A living-room stove's auger motor needs its fastest gear wheel to run quietly. A steel motor pinion drives it at 500 rpm from 15 mm away: 12 teeth, module 0.6, 20°, shift +0.3. The wheel must turn 38:12 slower and pass its torque to a steel pinion on the same axis. That pinion ends in a stub 5 mm long, where its own 12 teeth (module 0.6, shift +0.3) are turned down to 7.8 mm across, against a shoulder of full teeth. An 8 mm shim closes the other end. The motor pinion overlaps 4.9 mm of the stub's length. Its torque is 62 Nmm in work and 128 Nmm when the auger jams on high mains. The wheel runs in lithium grease in a warm case, and 60,000 are made each year.

Noise decides the material: acetal damps the motor's pulsation and runs well on steel in grease. The load allows it. In a jam the tooth force is 128/3.6 = 36 N, and 36/(4.9 x 0.6 x 0.5) is 24 MPa at the root.

The wheel is moulded with 38 teeth and a -0.3 shift, 23.6 mm across and 5 mm wide. Each tooth is thinned by 0.14 module, because a moulded gear swells and varies more than a cut one.

The bore copies the stub's toothed outline, so the torque passes through twelve teeth and not by friction alone. It is 0.08 mm tight on the tips and on the tooth thickness. Shoulder and shim hold the wheel if the press fit relaxes.

Recesses 1.5 mm deep on both faces leave a 2 mm web. Rim and hub are about as thick, so the wheel shrinks evenly and stays round.

CAD program (build123d, mm):

```python
"""First wheel."""

from math import acos, atan2, cos, degrees, pi, radians, sin, tan
from build123d import *

def polar(r, angle, centre=(0, 0)):
    return centre[0] + r * cos(radians(angle)), centre[1] + r * sin(radians(angle))


def bearing(a, b):
    return degrees(atan2(b[1] - a[1], b[0] - a[0]))


EDGE_R = 0.5
MESHES = [(0.6, 12, 38), (0.6, 12, 40), (0.7, 12, 43), (0.8, 13, 54), (1.5, 11, 35)]
PRESSURE_ANGLE, SHIFT = 20, 0.3
BACKLASH, MOULDED_BACKLASH = 0.06, 0.14  # of each gear, in modules
GEARS = {1: (3, 6, 19.3, 5), 2: (3, 6.3, 13.8, 3), 3: (4, 3.8, 13.7, 3.4), 4: (6, 3.8, 19.3, 5.8)}
STUB_R = 3.9
WEB = 2
WEB_R = (5.6, 8.8)
STUB_TIGHT = 0.08


def involute(module, teeth, shift=0, thin=0, tip=None, root=None):
    """A spur gear's outline with a tooth on +X; thin is taken off each tooth's thickness."""
    alpha, pitch = radians(PRESSURE_ANGLE), module * teeth / 2
    base, tip, root = pitch * cos(alpha), tip or pitch + module * (1 + shift), root or pitch - module * (1.25 - shift)

    def flank(r, side):
        a = acos(min(1, base / r))
        return polar(r, side * degrees((pi / 2 + 2 * shift * tan(alpha) - thin / module) / teeth + tan(alpha) - alpha - tan(a) + a))

    foot = root
    for _ in range(8):  # the root is one full radius, tangent to both flanks at their feet
        gap = pi / teeth - atan2(*flank(foot, 1)[::-1])
        lean = gap + acos(min(1, base / foot))
        foot = (root + foot * sin(gap) * (1 - sin(lean)) / cos(lean)) / cos(gap)
    start = max(base, foot)
    radii = [start + (tip - start) * (k / 4) ** 1.5 for k in range(5)]
    with BuildLine() as tooth:
        for side in (-1, 1):
            Spline([flank(r, side) for r in radii])
            if start > foot:
                Line(flank(foot, side), flank(start, side))
        ThreePointArc(flank(tip, -1), (tip, 0), flank(tip, 1))
        ThreePointArc(flank(foot, 1), polar(root, 180 / teeth), polar(foot, 360 / teeth + bearing((0, 0), flank(foot, -1))))
    return Face(Wire([edge.rotate(Axis.Z, 360 * k / teeth) for k in range(teeth) for edge in tooth.edges()]))


def pinion_outline(mesh, tip=None, tight=0):
    module, teeth, _ = MESHES[mesh]
    return involute(module, teeth, SHIFT, BACKLASH * module + tight, tip)


def wheel_outline(mesh, backlash=BACKLASH):
    module, _, teeth = MESHES[mesh]
    return involute(module, teeth, -SHIFT, backlash * module)


wide = GEARS[1][3]
with BuildPart() as wheel:
    extrude(wheel_outline(0, MOULDED_BACKLASH), amount=wide, dir=(0, 0, 1))
    extrude(pinion_outline(1, STUB_R - STUB_TIGHT / 2, STUB_TIGHT), amount=wide, dir=(0, 0, 1), mode=Mode.SUBTRACT)
    with BuildSketch(Plane.XZ) as recesses:
        for z, turn in (0, 0), (wide, 180):
            with Locations((sum(WEB_R) / 2, z)):
                Trapezoid(WEB_R[1] - WEB_R[0], (wide - WEB) / 2, 75, rotation=turn, align=(Align.CENTER, Align.MIN))
        fillet(recesses.vertices().filter_by_position(Axis.Y, 0.1, wide - 0.1), EDGE_R)
    revolve(axis=Axis.Z, mode=Mode.SUBTRACT)

result = wheel.part
```
